We need the body that joins a drone motor to its arm and shelters the controller. Datum: rotor axis, z = 0 at the cover seam, propeller toward +z, arm along +x.

- Arm: carbon tube, 29.9 to 30.0 mm, axis at z = 15, end at x = 44, gripped for 50 mm.
- Motor: foot at z = 30.5, pilot 25.96 mm across and 1.9 long, four M4 on a 36 mm circle (on x and y), 2 mm pin at radius 20.6, 45°. Three phase leads pass at x = -27.8, 4 mm apart, in a silicone grommet that seals a slot of 6.6 × 14.6 mm.
- Cover: spigot 71.3 mm across, up to z = 4.5, with an O-ring; four M4 on a 40 mm square, each with its own O-ring in the cover's face at z = 4.5, in a groove 8.1 mm across; 2 mm pin at radius 32.4, 72°.
- Electronics: 63 mm across, notched round the cover's screws and pin, up to z = 24.5.
- Harness: 14 mm hole toward the arm, z = 17, sealed by a silicone grommet round the leads.

Loads: 117 N along +z, 3 N m about z, 15 N m of roll on the tube. Spray and hosing; the controller's room must be IP67. 20,000 a year.

Drum and tube grip are one die casting in A380, which avoids a joint in the load path and suits 20,000 a year. The drum is 74 mm across at its rims and drafted both ways from the tube's axis, where the die parts.

Thrust bends the tube with 117 × 0.094 = 11 N m at the mouth. A 36 mm sleeve, bored 30.03, leaves a 3 mm wall that can still flex closed. It is slit 1.5 mm wide underneath, and the slit ends in a 2.5 mm hole instead of a sharp corner. Two lugs, 23 mm apart, take M4 bolts; pockets keep the nuts from turning. A shoulder at x = 44 stops the tube, and side gussets tie the sleeve to the drum.

For sealing, the metal under the motor's pilot stays closed, 2.1 mm thick. Each motor screw hole has a 0.75 mm deep groove for a 1 mm O-ring. Seats, bore and holes are milled after casting, because they need truer sizes than the die gives; the slit is cut then too.

The part in build123d (millimetres):

```python
"""Housing."""

import functools
import math
from build123d import *

DRUM_R, DRUM_H, DRUM_EDGE = 37, 30, 1
ARM_Z = DRUM_H / 2                                  # the tube's axis, and the parting of the die
OUTER_DRAFT, INNER_DRAFT, RIB_DRAFT = 1.2, 1.5, 2
ROOM_R, DECK_T = 35.5, 1.8
SEAL_BORE_D, SEAL_BORE_H = 71.4, 4.5
SLEEVE_D, MOUTH_X, SLEEVE_RAMP, SLEEVE_BLEND, MOUTH_EDGE = 36, 94, 4.5, 3, 0.6
TUBE_BORE_D, TUBE_DEPTH = 30.03, 50                 # takes a 30 mm carbon arm tube
THROAT_D, THROAT_X = 28, 38                         # behind the tube's stop
GUSSET_T, GUSSET_ROOT, GUSSET_TIP = 6, (26, 26), (50, 17)
LUG_W, LUG_Z, LUG_SLOPE, LUG_BLEND, LUG_XS = 12.5, -5, 20, 2, (61, 84)
LUG_SEAT_Y, HEAD_POCKET_W, NUT_POCKET_W, POCKET_BACK = 6, 8.2, 7.3, 4.3
SLIT_W, SLIT_END_X, SLIT_END_D = 1.5, 50, 2.5       # the saw runs out in a drilled hole, which leaves no notch
COVER_SCREW_PITCH, COVER_BOSS_D = 40, 9             # each boss meets the cover on both sides of its screw's O-ring
COVER_TAP, COVER_DRILL, BOSS_WEB = 8, 10, 2.5
SEAT_D, SEAT_Z = 46, 30.5                           # the motor's seat
PILOT_D = 26
PILOT_H = 2.2
MOTOR_PCD, MOTOR_BOSS_D, MOTOR_BOSS_Z, DECK_HUB_D = 36, 9, 26.2, 30      # four M4
PHASE_X, PHASE_SLOT_W, PHASE_PITCH = -27.8, 6.6, 4
HARNESS_HOLE_D, HARNESS_Z = 14, 17
PIN_D = 2
PIN_IN = 3.2
PIN_BOSS_D = 4.6
COVER_PIN_R, COVER_PIN_ANGLE, MOTOR_PIN_R, MOTOR_PIN_ANGLE = 32.4, 72, 20.6, 45
LEAD_IN = 0.4
FIN_DRAFT = 5
SCREW_SEAL_D = 5.5
SCREW_GROOVE_W = 1.3
SCREW_GROOVE_DEPTH = 0.75
HARNESS_WALL = 3.8
PITCH = {2.5: 0.45, 3: 0.5, 4: 0.7, 5: 0.8}
CLEAR = {3: 3.4, 4: 4.5}
POINT_ANGLE = 140
LOW = (Align.CENTER, Align.CENTER, Align.MIN)
HIGH = (Align.CENTER, Align.CENTER, Align.MAX)


def tan(degrees):
    return math.tan(math.radians(degrees))


def polar(r, degrees):
    return r * math.cos(math.radians(degrees)), r * math.sin(math.radians(degrees))


def circle_of(d, count=4, start=0):
    return [polar(d / 2, start + 360 * k / count) for k in range(count)]


def level(z):
    return Plane.XY.offset(z)


def section(points, plane=Plane.XZ):
    """A sketch through corner points; a third number is that corner's radius."""
    with BuildSketch(plane) as sketch:
        Polygon(*[p[:2] for p in points], align=None)
        for p in points:
            if len(p) > 2:
                fillet(sketch.vertices().sort_by_distance((*p[:2], 0))[0], p[2])
    return sketch.sketch


def tapped_hole(d, thread, drilled):
    """A blind tapped hole that goes down from z = 0 and ends in the drill's point."""
    core = (d - PITCH[d]) / 2
    with BuildPart() as hole:
        revolve(section([(0, 0), (d / 2, 0), (d / 2, -thread), (core, -thread), (core, -drilled), (0, -drilled - core / tan(POINT_ANGLE / 2))]), Axis.Z)
    return hole.part


def pin_hole(d, depth):
    """A blind drilled hole that goes down from z = 0."""
    with BuildPart() as hole:
        revolve(section([(0, 0), (d / 2, 0), (d / 2, -depth), (0, -depth - d / 2 / tan(POINT_ANGLE / 2))]), Axis.Z)
    return hole.part


def screw_groove():
    """The groove for a screw's O-ring, down from z = 0; the ring sits snug on its inner wall."""
    with BuildPart() as cut:
        Cylinder(SCREW_SEAL_D / 2 + SCREW_GROOVE_W, SCREW_GROOVE_DEPTH, align=HIGH)
        Hole(SCREW_SEAL_D / 2)
    return cut.part


COVER_SCREWS = [(x * COVER_SCREW_PITCH / 2, y * COVER_SCREW_PITCH / 2) for x, y in ((1, 1), (-1, 1), (-1, -1), (1, -1))]
MOTOR_SCREWS = circle_of(MOTOR_PCD)
COVER_PIN = polar(COVER_PIN_R, COVER_PIN_ANGLE)
MOTOR_PIN = polar(MOTOR_PIN_R, MOTOR_PIN_ANGLE)
WAIST_R = DRUM_R + ARM_Z * tan(OUTER_DRAFT)
DECK_Z, TUBE_STOP_X = DRUM_H - DECK_T, MOUTH_X - TUBE_DEPTH


def wall_bosses(d, wall_r, play=0):
    """The outlines of the four cover-screw bosses and the pin's boss, each webbed to the wall."""
    with BuildSketch() as outlines:
        with PolarLocations(0, 4, 45):
            SlotCenterPoint((wall_r, 0), (math.hypot(*COVER_SCREWS[0]), 0), d + 2 * play)
        SlotCenterPoint(polar(wall_r, COVER_PIN_ANGLE), COVER_PIN, PIN_BOSS_D + 2 * play)
    return outlines.sketch


def corner_bosses(d, z, height, wall_r):
    """Those bosses as they are cast; they widen from z over the height."""
    with BuildPart() as bosses:
        for face in (Pos(0, 0, z) * wall_bosses(d, wall_r)).faces():
            extrude(face, abs(height), dir=(0, 0, math.copysign(1, height)), taper=-1)
    return bosses.part


def lug_pocket(width, for_nut):
    """The drafted pocket for a bolt head or nut, opening toward +Y in a lug at x = 0; its back follows the sleeve."""
    r, depth = SLEEVE_D / 2 + 0.2, SLEEVE_D / 2
    with BuildPart() as pocket:
        with BuildSketch(Plane.XZ.offset(-LUG_SEAT_Y)):
            with Locations((0, LUG_Z)):
                if for_nut:
                    RegularPolygon(width / 2, 6, major_radius=False, rotation=30)
                else:
                    Circle(width / 2)
                Rectangle(width, ARM_Z, align=(Align.CENTER, Align.MIN))
        extrude(amount=-depth, taper=-RIB_DRAFT)
        with BuildSketch(Plane.YZ):
            with Locations((0, ARM_Z)):
                Circle(r)
            back = LUG_Z + POCKET_BACK
            Polygon((0, -r), (r, -r), (r, back + (r - LUG_SEAT_Y) * tan(RIB_DRAFT)), (0, back - LUG_SEAT_Y * tan(RIB_DRAFT)), align=None, mode=Mode.SUBTRACT)
        extrude(amount=width, both=True, mode=Mode.SUBTRACT)
    return pocket.part


def lug_pockets():
    return [[Pos(x, 0, 0) * Rot(0, 0, turn) * lug_pocket(width, not turn) for x in LUG_XS] for width, turn in ((HEAD_POCKET_W, 180), (NUT_POCKET_W, 0))]


@functools.cache
def housing_body(stock=0):
    """The housing's cast shape, without the tube's bore; stock stands on the faces that are machined."""
    r = SLEEVE_D / 2
    with BuildPart() as lug:
        foot = LUG_Z - LUG_W / 2
        with BuildSketch(Plane.XZ):
            with Locations((0, LUG_Z)):
                Circle(LUG_W / 2)
                spread = ARM_Z * tan(OUTER_DRAFT)
                Polygon((-LUG_W / 2, 0), (LUG_W / 2, 0), (LUG_W / 2 + spread, ARM_Z), (-LUG_W / 2 - spread, ARM_Z), align=None)
        extrude(amount=r, both=True)
        with BuildSketch(level(ARM_Z)):      # the blend from its flanks into the sleeve
            with Locations((0, r + 0.3 * LUG_BLEND)):
                Rectangle(LUG_W + 2 * LUG_BLEND, LUG_BLEND)
            with GridLocations(LUG_W + 1.9 * LUG_BLEND, 0, 2, 1), Locations((0, r + 0.95 * LUG_BLEND)):
                Circle(LUG_BLEND, mode=Mode.SUBTRACT)
        revolve(axis=Axis((0, 0, ARM_Z), (1, 0, 0)))
        wide, drop = polar(r - 0.1, LUG_SLOPE)      # the sloping ends run into the sleeve, and end where they touch it
        narrow = wide - (ARM_Z - drop - foot + 1) * tan(LUG_SLOPE)
        extrude(section([(-narrow, foot - 1), (narrow, foot - 1), (wide, ARM_Z - drop), (-wide, ARM_Z - drop)], Plane.YZ), LUG_W, both=True, mode=Mode.INTERSECT)
    with BuildPart() as sleeve:
        outline = [(0, 0), (0, r), (MOUTH_X - MOUTH_EDGE, r), (MOUTH_X + stock, r - MOUTH_EDGE - stock), (MOUTH_X + stock, 0)]
        revolve(section(outline, Plane.XZ.shift_origin((0, 0, ARM_Z))), Axis((0, 0, ARM_Z), (1, 0, 0)))
        Cylinder(DRUM_R - 0.2, 4 * DRUM_H, rotation=(0, 0, 180))
        fillet(sleeve.edges(Select.NEW), SLEEVE_BLEND)
        edge, over = WAIST_R + 0.1, r - ARM_Z + 0.5      # it ramps down to the drum where it stands above and below it
        ramp = [(edge + SLEEVE_RAMP + 0.6, -over), (edge, 0), (ROOM_R + 0.5, 0), (ROOM_R + 0.5, DRUM_H), (edge, DRUM_H), (edge + SLEEVE_RAMP + 0.6, DRUM_H + over)]
        revolve(section([(2 * MOUTH_X, -over), *ramp, (2 * MOUTH_X, DRUM_H + over)], Plane.XZ.rotated((0, 0, 180))), Axis.Z, mode=Mode.INTERSECT)
    with BuildPart() as housing:
        revolve(section([(0, 0), (DRUM_R, 0), (WAIST_R, ARM_Z), (DRUM_R, DRUM_H, DRUM_EDGE), (0, DRUM_H)]), Axis.Z)
        add(sleeve.part)
        (x0, y0), (x1, y1) = GUSSET_ROOT, GUSSET_TIP
        extrude(section([(x0, -y0), (x1, -y1), (x1, y1), (x0, y0)], level(ARM_Z)), GUSSET_T / 2, both=True, taper=FIN_DRAFT)
        with Locations(*[(x, 0, 0) for x in LUG_XS]):
            add(lug.part)
        add([p for side in lug_pockets() for p in side], mode=Mode.SUBTRACT)
        with BuildSketch(level(DRUM_H)):
            Circle(SEAT_D / 2 + 0.5)
        extrude(amount=SEAT_Z - DRUM_H + stock, taper=45)
        add(housing_room(stock), mode=Mode.SUBTRACT)
    return housing.part


def housing_room(stock):
    """The room for the controller."""
    with BuildPart() as room:
        revolve(section([(0, 0), (ROOM_R, 0), (ROOM_R - DECK_Z * tan(INNER_DRAFT), DECK_Z, 1), (0, DECK_Z)]), Axis.Z)
        add(corner_bosses(BOSS_WEB, SEAL_BORE_H - stock, DRUM_H, ROOM_R), mode=Mode.SUBTRACT)
        with Locations(*[(x, y, SEAL_BORE_H - stock) for x, y in COVER_SCREWS]):
            Cone(COVER_BOSS_D / 2, COVER_BOSS_D / 2 + DRUM_H * tan(1), DRUM_H, align=LOW, mode=Mode.SUBTRACT)
        with BuildSketch(level(MOTOR_BOSS_Z)):
            Circle(DECK_HUB_D / 2)
            for turn in (0, 90):
                SlotCenterToCenter(MOTOR_PCD, MOTOR_BOSS_D, rotation=turn)
            with Locations(MOTOR_PIN):
                Circle(PIN_BOSS_D / 2)
        extrude(amount=DRUM_H - MOTOR_BOSS_Z, taper=-10, mode=Mode.SUBTRACT)
    return room.part


@functools.cache
def make_housing():
    with BuildPart() as housing:
        add(housing_body())
        # seat of the cover's spigot and its O-ring
        r, bevel = SEAL_BORE_D / 2, LEAD_IN
        revolve(section([(0, 0), (r + bevel, 0), (r, bevel), (r, SEAL_BORE_H), (0, SEAL_BORE_H)]), Axis.Z, mode=Mode.SUBTRACT)
        with Locations(*[Pos(x, y, SEAL_BORE_H) * Rot(180, 0, 0) for x, y in COVER_SCREWS]):
            add(tapped_hole(4, COVER_TAP, COVER_DRILL), mode=Mode.SUBTRACT)
        # the motor's pilot, its screws and the way for its leads
        r = PILOT_D / 2
        revolve(section([(0, SEAT_Z - PILOT_H), (r, SEAT_Z - PILOT_H), (r, SEAT_Z - bevel), (r + bevel, SEAT_Z), (0, SEAT_Z)]), Axis.Z, mode=Mode.SUBTRACT)
        with BuildSketch(level(SEAT_Z)):
            with Locations(*MOTOR_SCREWS):
                Circle(CLEAR[4] / 2)
            with Locations((PHASE_X, 0)):
                SlotCenterToCenter(2 * PHASE_PITCH, PHASE_SLOT_W, rotation=90)
        extrude(amount=MOTOR_BOSS_Z - SEAT_Z, mode=Mode.SUBTRACT)
        with Locations(*[(x, y, SEAT_Z) for x, y in MOTOR_SCREWS]):
            add(screw_groove(), mode=Mode.SUBTRACT)
        with Locations(Pos(*MOTOR_PIN, SEAT_Z), Pos(*COVER_PIN, SEAL_BORE_H) * Rot(180, 0, 0)):
            add(pin_hole(PIN_D, PIN_IN), mode=Mode.SUBTRACT)
        # the tube's bore, its stop, and the harness hole behind it
        r, throat = TUBE_BORE_D / 2, THROAT_D / 2
        bore = [(THROAT_X, 0), (THROAT_X, throat - (TUBE_STOP_X - THROAT_X) * tan(RIB_DRAFT)),
                (TUBE_STOP_X, throat), (TUBE_STOP_X, r), (MOUTH_X - bevel, r), (MOUTH_X, r + bevel), (MOUTH_X, 0)]
        revolve(section(bore, level(ARM_Z)), Axis((0, 0, ARM_Z), (1, 0, 0)), mode=Mode.SUBTRACT)
        with BuildSketch(Plane.YZ.offset(THROAT_X)):
            with Locations((0, HARNESS_Z)):
                Circle(HARNESS_HOLE_D / 2)
        extrude(amount=-2 * HARNESS_WALL, mode=Mode.SUBTRACT)
        # bolt holes and the sawn slit
        with BuildSketch(Plane.XZ):
            with Locations(*[(x, LUG_Z) for x in LUG_XS]):
                Circle(CLEAR[4] / 2)
        extrude(amount=LUG_SEAT_Y, both=True, mode=Mode.SUBTRACT)
        with BuildSketch(level(ARM_Z)):
            with Locations((SLIT_END_X, 0)):
                Rectangle(MOUTH_X, SLIT_W, align=(Align.MIN, Align.CENTER))
                Circle(SLIT_END_D / 2)
        extrude(amount=-SLEEVE_D, mode=Mode.SUBTRACT)
    return housing.part


result = make_housing()
```
